A robot's head is open at the back after its lamp and button are wired, and this part closes it. All depths are from the seam plane, positive to the back.
- Shell: outline 89 x 45 with 13 mm corners and a 2.4 mm wall. Four ribs, 8 mm wide, end at the seam in the corners, with M3 inserts 73 x 29 apart about the centre, in holes 6.5 deep. The screws are 8 long.
- Light divider: a thin plate inside the head, back face at -4, held by two 2 mm thread-forming screws on the vertical centre line, 13.5 above and below the centre. They reach 4.5 mm past it.
- The outer edge should be rounded, as hands hold the head. Screw heads must not stand out.
- It comes off for service. 50 a year.

I make it a shallow dish in PETG, 4 mm deep with a 2.4 mm wall and a 4 mm rounded edge, and print it with the outer face on the bed. Lip, pads and posts then all point upward. A rounding right down to the bed, though, would start flat on it: its lowest 1.2 mm would overhang by more than 45 degrees and print rough, just where hands hold the head. That stretch is therefore a straight 45 degree slope, which starts 2.3 mm in from the outline and runs into the arc 1.2 mm up.

A lip reaches 2 mm into the shell with 0.2 mm of play, so the outlines stay flush. It is interrupted in the corners to let the ribs reach the seam.

On each rib lies an 8.8 mm pad, so tightening a screw doesn't bend the dish. The heads sink into counterbores 2 mm deep, which leave 2 mm of plastic under them. In counterbores 1.5 mm deep, a domed head 1.65 mm high would stand 0.15 mm proud; in these it lies 0.35 mm below the face, and the screws end at -6, short of the holes' bottom at -6.5. The counterbores open onto the bed, so their ceilings close in two steps, a slot and a square, which print as bridges.

Two 6 mm posts carry the light divider at -4, with 1.7 mm pilot holes 5.1 mm deep. The divider thus comes out with the cover and leaves the head's inside free.

CAD program (build123d, mm):

```python
"""Head cover, drawn in its place on the robot: +Y is the back and +Z is up. The seam plane lies at y = 17, the head's centre at x = 0, z = 211.5."""

from build123d import *

WALL = 2.4
SCREW_SEAT = 2  # plastic under the screws' heads
LAYER = 0.25
PUSH = 0.2
GLUE = 0.1
LEAD_IN = 0.5
BOSS_D = 8.8
M3_CLEAR = 3.4
M3_HEAD = 6.4
SMALL_PILOT = 1.7
POST_D = 6
SMALL_SHORT = 6
HEAD_W, HEAD_H, HEAD_Z, HEAD_CORNER, HEAD_EDGE = 89, 45, 211.5, 13, 4
EDGE_SLOPE = HEAD_EDGE * (1 - 0.5 ** 0.5)  # height at which the rounded edge lies at 45 degrees
HEAD_D = 42
HEAD_COVER_D = 4
HEAD_LIP = 2
HEAD_SCREWS = (73, 29)
DIVIDER_Y = 11.5
DIVIDER_T = 1.5
DIVIDER_SCREW = 13.5
UP = (Align.CENTER, Align.CENTER, Align.MIN)


def corners(size, x=0, y=0):
    return [(x + i * size[0] / 2, y + j * size[1] / 2) for i in (-1, 1) for j in (-1, 1)]


def facing_back(y, z=0):
    """A plane whose normal points to the robot's back."""
    return Plane((0, y, z), (1, 0, 0), (0, 1, 0))


def counterbore(d, depth):
    """A counterbore for M3 from z = 0 up. Its ceiling closes in two layers, a slot and a square, which print as bridges."""
    with BuildPart() as bore:
        Box(d, M3_CLEAR, depth + LAYER, align=UP)
        Box(M3_CLEAR, M3_CLEAR, depth + 2 * LAYER, align=UP)
        Cylinder(d / 2, depth + 2 * LAYER, align=UP, mode=Mode.INTERSECT)
        Cylinder(d / 2, depth, align=UP)
    return bore.part


def head_body(inset=0):
    """The head's rounded box, or the room in it."""
    with BuildPart() as part:
        with BuildSketch(facing_back(0, HEAD_Z)):
            RectangleRounded(HEAD_W - 2 * inset, HEAD_H - 2 * inset, HEAD_CORNER - inset)
        extrude(amount=HEAD_D / 2 - inset, both=True)
        fillet(part.edges().filter_by(Plane.XZ), HEAD_EDGE - inset)
    return part.part


seam = facing_back(HEAD_D / 2 - HEAD_COVER_D, HEAD_Z)
with BuildPart() as cover:
    add(head_body())
    # Next to the bed a 45 degree slope takes the place of the rounding, which would overhang by more
    split(bisect_by=facing_back(HEAD_D / 2 - EDGE_SLOPE, HEAD_Z), keep=Keep.BOTTOM)
    for inset in (EDGE_SLOPE, 2 * EDGE_SLOPE):
        with BuildSketch(facing_back(HEAD_D / 2 - 2 * EDGE_SLOPE + inset, HEAD_Z)):
            RectangleRounded(HEAD_W - 2 * inset, HEAD_H - 2 * inset, HEAD_CORNER - inset)
    loft(ruled=True)
    add(head_body(WALL), mode=Mode.SUBTRACT)
    split(bisect_by=seam, keep=Keep.TOP)
    # A lip inside the shell's wall, and pads on its corner ribs
    with BuildSketch(seam):
        RectangleRounded(HEAD_W - 2 * (WALL + PUSH), HEAD_H - 2 * (WALL + PUSH), HEAD_CORNER - WALL - PUSH)
        RectangleRounded(HEAD_W - 4 * WALL, HEAD_H - 4 * WALL, HEAD_CORNER - 2 * WALL, mode=Mode.SUBTRACT)
        with Locations(*corners(HEAD_SCREWS)):
            Rectangle(BOSS_D + 4, BOSS_D + 4, mode=Mode.SUBTRACT)
    extrude(amount=-HEAD_LIP)
    with BuildSketch(seam):
        RectangleRounded(HEAD_W - 2 * WALL + 1, HEAD_H - 2 * WALL + 1, HEAD_CORNER - WALL + 0.5)
        RectangleRounded(HEAD_W - 4 * WALL, HEAD_H - 4 * WALL, HEAD_CORNER - 2 * WALL, mode=Mode.SUBTRACT)
        with Locations(*corners(HEAD_SCREWS)):
            Circle(BOSS_D / 2)
    extrude(amount=HEAD_COVER_D - WALL + LEAD_IN)
    with BuildSketch(seam):
        with Locations(*corners(HEAD_SCREWS)):
            Circle(M3_CLEAR / 2)
    extrude(amount=HEAD_COVER_D, mode=Mode.SUBTRACT)
    with Locations(*[seam.location * Location((x, y, HEAD_COVER_D), (180, 0, 0)) for x, y in corners(HEAD_SCREWS)]):
        add(counterbore(M3_HEAD - 2 * GLUE, HEAD_COVER_D - SCREW_SEAT), mode=Mode.SUBTRACT)
    # Posts for the light divider
    posts = facing_back(DIVIDER_Y + DIVIDER_T, HEAD_Z)
    with Locations(*[posts.location * Pos(0, y) for y in (-DIVIDER_SCREW, DIVIDER_SCREW)]):
        Cylinder(POST_D / 2, HEAD_D / 2 - WALL / 2 - DIVIDER_Y - DIVIDER_T, align=UP)
        Cylinder(SMALL_PILOT / 2, SMALL_SHORT - DIVIDER_T + 0.6, align=UP, mode=Mode.SUBTRACT)

result = cover.part
```
